- A coloured ring at the end of a robot's last arm link. It shows where the link ends and the turning tool head begins, and carries the link's half of the joint's zero mark.
- Datum: the link's end face. The seat is Ø94 and runs 7 mm back to a step, where the silver skin is Ø98.
- The tool head turns 0.5 mm in front of the end face, also Ø98 over its rubber band. Its zero mark is a groove 4 mm wide, at 90°, which starts 30 mm beyond the end face.
- Both marks must line up by eye, and must survive repainting and cleaning.
- People's hands slide over it during teaching; otherwise only knocks.
- It stays on for life.
- 300 needed each year.

A separate ring gets a clean colour edge without masking a line on the casting. It is turned from 6061-T6 tube and painted red, which stands out from the silver skin.

The outside is Ø98 and the width 7 mm, flush with the link on both counts. The bore of Ø94.1 leaves 0.05 mm all round for adhesive on the Ø94 seat. The step behind sets its position along the axis, so no screws are needed, and none would fit in a wall of 1.95 mm. Nothing on the round seat sets its angle, so a gauge holds the ring while the adhesive sets. It is a bar across the link's end face, with two 2.4 mm pins in opposite M3 holes of the ledge inside the link, 10 mm behind the end face, and a tongue 3.8 mm wide in the ring's groove. The play of pins and tongue lets the groove stray by about 0.2 mm. By eye alone it could be 0.9 mm out, as a hole 10 mm deep seems to shift by that much when seen 5° askew. Eight such holes stand there, 45° apart; the tongue belongs at the one at 90°, on the side where the link itself has a zero groove, at its other end.

The zero mark is a milled groove, 4 mm wide like its partner and 1 mm deep. It runs across the full width, so it can be read right up to the joint, and about half of the wall remains beneath it. Paint alone would wear off. The ring's four turned edges are broken by 0.3 mm for the hands that pass over them.

CAD program (CadQuery, mm):

```python
"""Hand ring. Z = 0 is at the link's step, 7 mm behind its end face, and Z runs toward the tool head."""

import cadquery as cq

RED_WIDTH = 7
RED_THICK = 2
LEAD_IN = 0.3

HAND_ROOT_BARREL = 49  # radius
MARK = (12, 4, 1)  # length, width and depth of the slots that mark a joint's zero

# A gauge in the link's M3 holes holds this groove at 90 degrees while the adhesive sets
RING_MARK = cq.Plane(
    origin=(0, HAND_ROOT_BARREL - MARK[2], RED_WIDTH / 2),
    xDir=(0, 0, 1),
    normal=(0, 1, 0),
)

mark_slot = cq.Workplane(RING_MARK).slot2D(*MARK[:2]).extrude(3)

result = (
    cq.Workplane("XY")
    .circle(HAND_ROOT_BARREL)
    .circle(HAND_ROOT_BARREL - RED_THICK + 0.05)
    .extrude(RED_WIDTH)
    .faces("|Z")
    .edges()
    .chamfer(LEAD_IN)
    .cut(mark_slot)
)
```
